- Job: closes a model servo's gear room, holds the upper ends of its shafts, and mounts the servo on a tray.
- Datum: z from the servo's base, y from mid-length toward the output.
- Joint: seam at z 26.7, 19.8 × 39.8 mm outside. Four 2 mm thread-forming screws on 15.6 × 35.6 mm reach z 31.4. Ribs on the middle case stand 1.2 mm up inside the walls, with 0.02 mm of play a side, and locate this part.
- Tray under the seam plane, with screws on 49.5 × 10 mm.
- Output bearing 13 × 3.5 mm, y 10, from z 35.5: 320 N sideways. It slides in at assembly.
- Bush 4 × 2 mm, y -1.25, from z 34.25: 129 N. The centre pin, 2 mm, runs through it and ends at z 36.5.
- Gear pin, 2 mm, y -10.25, ends at z 36.1.
- A lug on the output gear, 2.4 mm wide, out to 8.5 mm radius, z 31.1 to 34, must stop at ±95° with 155 N.
- A horn's 9 mm hub reaches down to z 39.6; its 24 mm disc starts at z 42.8.
- Label 14.6 × 9.8 × 0.2 mm, y -8.1, glued flush into the roof.
- Dry use; 20,000 a year.

The bearing's 320 N settles the layout. It sits in a 13.01 mm seat, mostly in a solid step of the roof; a boss 15.6 mm across surrounds its top with about 1.2 mm of wall. A lip with a 9.8 mm hole keeps the outer ring in and clears the horn's hub by 0.4 mm all round. The boss ends at z 40.2, well below the disc.

I mould the part in PBT with 30% glass, parted under the tabs. Everything then draws up or down, including the open mounting slots, and no side core is needed. Walls are 1 mm and the roof 1.2 mm.

The bush has its own 6.2 mm boss, tied by ribs to the side walls and to the bearing's seat, because its 129 N acts sideways. Solid blocks beside the output meet the lug's flank; 155 N on 1.8 × 2.4 mm is about 36 MPa.

The screw posts have 1.7 mm pilots, cored up to the roof, and the screws reach 4.7 mm in.

CAD program (CadQuery, mm):

```python
"""Top case."""

from math import radians, sqrt, tan
import cadquery as cq

WIDTH, LENGTH, HEIGHT = 20, 40, 38
CORNER = 1
WALL, ROOF = 1, 1.2
DRAFT, SHUT_OFF = 0.6, 4  # the walls lean for the mould
SLOPE = tan(radians(DRAFT))
UPPER_SEAM = 26.7
TAB_THICK, TAB_WIDTH, TAB_SPAN, TAB_CORNER, TAB_EDGE = 2.5, 18.8, 54.6, 0.7, 0.3
SLOT_ACROSS, SLOT_ALONG, SLOT_D, SLOT_MOUTH = 10, 49.5, 4.5, 2.7  # standard-size servo mounting pattern
CROWN, CROWN_Y, ARCH_R, SHOULDER_EDGE = 36.5, 5, 130, 0.5
PAD_TOP, PAD_WIDTH, PAD_FRONT, PAD_REAR, PAD_SLOPE, PAD_SIDE_DRAFT, PAD_EDGE = 37.3, 16.6, -14.3, -2.2, 45, 6, 0.5
SADDLE_TOP, SADDLE_WIDTH = 36.9, 15.6
STEP_WIDTH, STEP_FRONT, STEP_CORNER, STEP_DRAFT, STEP_EDGE = 17.4, -1.1, 1.2, 5, 0.2
STEP_REAR = 18.3
NOTCH_D, PIP_D, PIP_TOP, PIP_DRAFT = 4.8, 3.2, 37.6, 15
LABEL_WIDTH, LABEL_LENGTH, LABEL_Y, LABEL_THICK, LABEL_CORNER, LABEL_GAP = 14.6, 9.8, -8.1, 0.2, 0.5, 0.15
BOSS_D, BOSS_TOP, BOSS_HOLE = 15.6, 40.2, 9.8
SEAM_WIDTH, SEAM_LENGTH = (s - 2 * (UPPER_SEAM - HEIGHT / 2) * SLOPE for s in (WIDTH, LENGTH))
RIB = 0.9
INSIDE_R = 0.3
ROOM_FOOT, MOUTH = CROWN - 4, 0.2  # where the pockets of the roof start; flare of sockets
SCREW_ACROSS, SCREW_ALONG, POST_R = 15.6, 35.6, 1.95
SCREW_HOLE = 2.2
SCREW_PILOT = 1.7
MOTOR_PINION, WHEEL_1 = dict(module=0.3, teeth=10), dict(module=0.3, teeth=50)
PINION_3, OUTPUT_WHEEL = dict(module=0.5, teeth=12), dict(module=0.5, teeth=33)
OUTPUT_Y = 10
CENTRE_Y = OUTPUT_Y - PINION_3["module"] * (PINION_3["teeth"] + OUTPUT_WHEEL["teeth"]) / 2
MOTOR_Y = CENTRE_Y - MOTOR_PINION["module"] * (MOTOR_PINION["teeth"] + WHEEL_1["teeth"]) / 2
PIN_D = 2
PIN_BOSS_D = 3.8
BUSH_LENGTH = 2
BUSH_SEAT_D = 3.97
BUSH_BOSS_D = 6.2
BUSH_PROUD = 0.1
CENTRE_PIN_Z, CENTRE_PIN_LENGTH, SECOND_PIN_Z, SECOND_PIN_LENGTH, PIN_END_PLAY = 21.5, 15, 26.1, 10, 0.3
PINION_1_LENGTH = 3.6
WHEEL_2_Z = 25.15
BELL_DEEP = 3
PINION_2_LENGTH = 6
PINION_3_LENGTH = 6.8
GEAR_LIFT = 0.05
GEAR_END_PLAY = 0.25
LEAD_IN = 0.3
EDGE = 0.1
GEAR_1_Z = CENTRE_PIN_Z + BUSH_LENGTH + GEAR_LIFT
PINION_2_Z = WHEEL_2_Z + BELL_DEEP
PINION_3_Z = GEAR_1_Z + PINION_1_LENGTH + GEAR_LIFT
UPPER_BUSH_Z = PINION_3_Z + PINION_3_LENGTH + GEAR_END_PLAY
UPPER_BEARING_WIDE = 3.5
UPPER_BEARING_Z = 35.5
SHAFT_END_PLAY = 0.2
UPPER_SEAT_D = 13.01
OUTPUT_WHEEL_Z = 27.3
OUTPUT_FACE = 3.8
TRAVEL, OVERTRAVEL = 90, 5  # the controller stays 5 degrees short of each hard stop
LUG_WIDE = 2.4
STOP_X = 6.5
STOP_LONG = 2.6
STOP_CLEAR = 0.45
OUTPUT_WHEEL_TOP = OUTPUT_WHEEL_Z + OUTPUT_FACE
STOP_ANGLE = TRAVEL + OVERTRAVEL
SCREW_PLACES = [(sx * SCREW_ACROSS / 2, sy * SCREW_ALONG / 2) for sy in (-1, 1) for sx in (-1, 1)]


def up(z, y=0, x=0):
    return cq.Workplane("XY", origin=(x, y, z))


def down(z, y=0):
    """A workplane that looks down; y keeps its sense."""
    return cq.Workplane(cq.Plane((0, y, z), (-1, 0, 0), (0, 0, -1)))


def rounded(width, length, radius):
    return cq.Sketch().rect(width, length).vertices().fillet(radius)


def arch(drop):
    """All that lies below the shoulder's arch, lowered by drop."""
    return (
        cq.Workplane("YZ", origin=(0, CROWN_Y, CROWN - ARCH_R))
        .circle(ARCH_R - drop)
        .extrude(WIDTH, both=True)
    )


def posts(radius, height):
    """The four corner posts, each rounded about its screw."""
    side = 8
    return (
        up(UPPER_SEAM)
        .rarray(SCREW_ACROSS + side - 2 * radius, SCREW_ALONG + side - 2 * radius, 2, 2)
        .placeSketch(rounded(side, side, radius))
        .extrude(height, taper=-DRAFT)
    )


def top_case_skin():
    """The top case before it is hollowed."""
    foot = CROWN - 3

    run, spread = (PAD_TOP - foot) / tan(radians(PAD_SLOPE)), (PAD_TOP - foot) * tan(radians(PAD_SIDE_DRAFT))
    pad_foot = rounded(PAD_WIDTH + 2 * spread, PAD_REAR + spread - PAD_FRONT + run, 2 * PAD_EDGE)
    pad_top = rounded(PAD_WIDTH, PAD_REAR - PAD_FRONT, 2 * PAD_EDGE)
    pad = (
        cq.Workplane("XY")
        .placeSketch(
            pad_foot.moved(cq.Location((0, (PAD_FRONT - run + PAD_REAR + spread) / 2, foot))),
            pad_top.moved(cq.Location((0, (PAD_FRONT + PAD_REAR) / 2, PAD_TOP))),
        )
        .loft(ruled=True)
    )
    label = rounded(LABEL_WIDTH + 2 * LABEL_GAP, LABEL_LENGTH + 2 * LABEL_GAP, LABEL_CORNER + LABEL_GAP)
    pad = pad.cut(up(PAD_TOP - LABEL_THICK, LABEL_Y).placeSketch(label).extrude(LABEL_THICK))

    spread = 2 * (HEIGHT - foot) * tan(radians(STEP_DRAFT))
    step = (
        up(foot, (STEP_FRONT + STEP_REAR) / 2)
        .placeSketch(rounded(STEP_WIDTH + spread, STEP_REAR - STEP_FRONT + spread, STEP_CORNER + spread / 2))
        .extrude(HEIGHT - foot, taper=STEP_DRAFT)
        .faces(">Z").edges().fillet(STEP_EDGE)
        .cut(down(HEIGHT, CENTRE_Y).circle(NOTCH_D / 2).extrude(HEIGHT - SADDLE_TOP, taper=STEP_DRAFT))
    )

    slots = (
        down(UPPER_SEAM + TAB_THICK)
        .rarray(SLOT_ACROSS, SLOT_ALONG, 2, 2)
        .circle(SLOT_D / 2 + TAB_THICK * 2 * SLOPE)
        .extrude(TAB_THICK, taper=2 * DRAFT)
    )
    mouths = (
        down(UPPER_SEAM + TAB_THICK)
        .rarray(SLOT_ACROSS, SLOT_ALONG + SLOT_D, 2, 2)
        .rect(SLOT_MOUTH + TAB_THICK * 4 * SLOPE, SLOT_D)
        .extrude(TAB_THICK, taper=2 * DRAFT)
    )
    tabs = (
        up(UPPER_SEAM)
        .placeSketch(rounded(TAB_WIDTH, TAB_SPAN, TAB_CORNER))
        .extrude(TAB_THICK, taper=2 * DRAFT)
        .faces(">Z").edges().fillet(TAB_EDGE)
        .cut(slots)
        .cut(mouths)
    )

    skin = (
        up(UPPER_SEAM)
        .placeSketch(rounded(SEAM_WIDTH, SEAM_LENGTH, CORNER))
        .extrude(HEIGHT - UPPER_SEAM, taper=DRAFT)
        .intersect(arch(0))
        .faces(">Z").edges().fillet(SHOULDER_EDGE)
        .union(tabs)
        .union(pad)
        .union(step)
    )
    # floor of the groove between pad and step
    saddle = down(SADDLE_TOP, CENTRE_Y).rect(SADDLE_WIDTH, NOTCH_D).extrude(SADDLE_TOP - foot, taper=-PAD_SIDE_DRAFT)
    pip = up(SADDLE_TOP, CENTRE_Y).circle(PIP_D / 2).extrude(PIP_TOP - SADDLE_TOP, taper=PIP_DRAFT)
    # bearing boss
    boss = up(HEIGHT, OUTPUT_Y).circle(BOSS_D / 2).extrude(BOSS_TOP - HEIGHT, taper=STEP_DRAFT)
    return skin.union(saddle).union(pip).union(boss).faces(">Z").edges().fillet(SHOULDER_EDGE)


def stop_blocks(height):
    """The outer 1.8 mm of the output gear's lug lands flat on these, 36 MPa at stall."""
    return (
        up(stop_foot, OUTPUT_Y)
        .moveTo((STOP_X + WIDTH / 2) / 2, -(LUG_WIDE + STOP_LONG) / 2)
        .rect(WIDTH / 2 - STOP_X, STOP_LONG)
        .extrude(height, taper=-DRAFT)
        .rotate((0, OUTPUT_Y, 0), (0, OUTPUT_Y, 1), 90 - STOP_ANGLE)
        .mirror("YZ", union=True)
    )


def socket(d, deep, y, z):
    """A blind seat with a flared mouth at that place."""
    return (
        cq.Workplane("XZ", origin=(0, y, z))
        .polyline([(0, 0), (d / 2 + MOUTH, 0), (d / 2, LEAD_IN), (d / 2, deep), (0, deep)])
        .close()
        .revolve(360, (0, 0, 0), (0, 1, 0))
    )


ceiling, seat_top = SADDLE_TOP - WALL, UPPER_BEARING_Z + UPPER_BEARING_WIDE + SHAFT_END_PLAY
seat_foot, bush_foot, pin_foot = UPPER_BEARING_Z - LEAD_IN, UPPER_BUSH_Z + BUSH_PROUD, PINION_2_Z + PINION_2_LENGTH + GEAR_END_PLAY
stop_foot, pocket_rear = OUTPUT_WHEEL_TOP + STOP_CLEAR, OUTPUT_Y - BOSS_D / 2

# gear room; the step is left solid round the bearing
pocket = (
    up(ROOM_FOOT, (PAD_FRONT + pocket_rear) / 2)
    .placeSketch(rounded(PAD_WIDTH - 2 * ROOF + 1, pocket_rear - PAD_FRONT, CORNER))
    .extrude(ceiling - ROOM_FOOT, taper=PAD_SIDE_DRAFT)
)
room = (
    up(UPPER_SEAM)
    .rect(SEAM_WIDTH - 2 * WALL, SEAM_LENGTH - 2 * WALL)
    .extrude(HEIGHT - UPPER_SEAM, taper=DRAFT)
    .intersect(arch(ROOF))
    .faces(">Z").edges().fillet(INSIDE_R)
    .union(pocket)
    .cut(posts(POST_R, ceiling - UPPER_SEAM))
)
for y, d, foot in ((CENTRE_Y, BUSH_BOSS_D, bush_foot), (MOTOR_Y, PIN_BOSS_D + 2 * MOUTH, pin_foot)):
    room = room.cut(up(foot, y).circle(d / 2).extrude(ceiling - foot, taper=-SHUT_OFF))
# ribs that tie the centre pin's boss to the walls and to the bearing's seat
rib_foot = seat_foot - LEAD_IN
cross_rib = up(rib_foot, CENTRE_Y).rect(WIDTH, RIB).extrude(ceiling - rib_foot, taper=-DRAFT)
long_rib = (
    up(rib_foot, (CENTRE_Y + pocket_rear) / 2)
    .rect(BUSH_BOSS_D - RIB, pocket_rear - CENTRE_Y)
    .extrude(ceiling - rib_foot, taper=-DRAFT)
)
room = room.cut(cross_rib).cut(long_rib).cut(stop_blocks(ceiling - stop_foot))

case = (
    top_case_skin()
    .cut(room)
    .cut(
        up(stop_foot, OUTPUT_Y)
        .circle(UPPER_SEAT_D / 2 + MOUTH + (seat_foot - stop_foot) * SLOPE)
        .extrude(seat_foot - stop_foot, taper=DRAFT)
    )
    .cut(socket(UPPER_SEAT_D, seat_top - seat_foot, OUTPUT_Y, seat_foot))
    .cut(up(seat_foot, OUTPUT_Y).circle(BOSS_HOLE / 2).extrude(BOSS_TOP - seat_foot))
    .cut(socket(BUSH_SEAT_D, BUSH_LENGTH - BUSH_PROUD, CENTRE_Y, bush_foot))
    .cut(
        up(bush_foot, CENTRE_Y)
        .circle(PIN_D / 2 + EDGE)
        .extrude(CENTRE_PIN_Z + CENTRE_PIN_LENGTH + PIN_END_PLAY - bush_foot)
    )
    .cut(socket(PIN_D, SECOND_PIN_Z + SECOND_PIN_LENGTH + PIN_END_PLAY - pin_foot, MOTOR_Y, pin_foot))
)
for x, y in SCREW_PLACES:  # the posts are cored up to the roof
    deep = CROWN - ARCH_R + sqrt(ARCH_R**2 - (y - CROWN_Y) ** 2) - ROOF - UPPER_SEAM
    core = up(UPPER_SEAM, y, x).circle(SCREW_PILOT / 2 + deep * SLOPE / 2).extrude(deep, taper=DRAFT)
    lead = cq.Solid.makeCone(SCREW_HOLE / 2, SCREW_PILOT / 2, LEAD_IN, cq.Vector(x, y, UPPER_SEAM))
    case = case.cut(core).cut(lead)

result = case
```
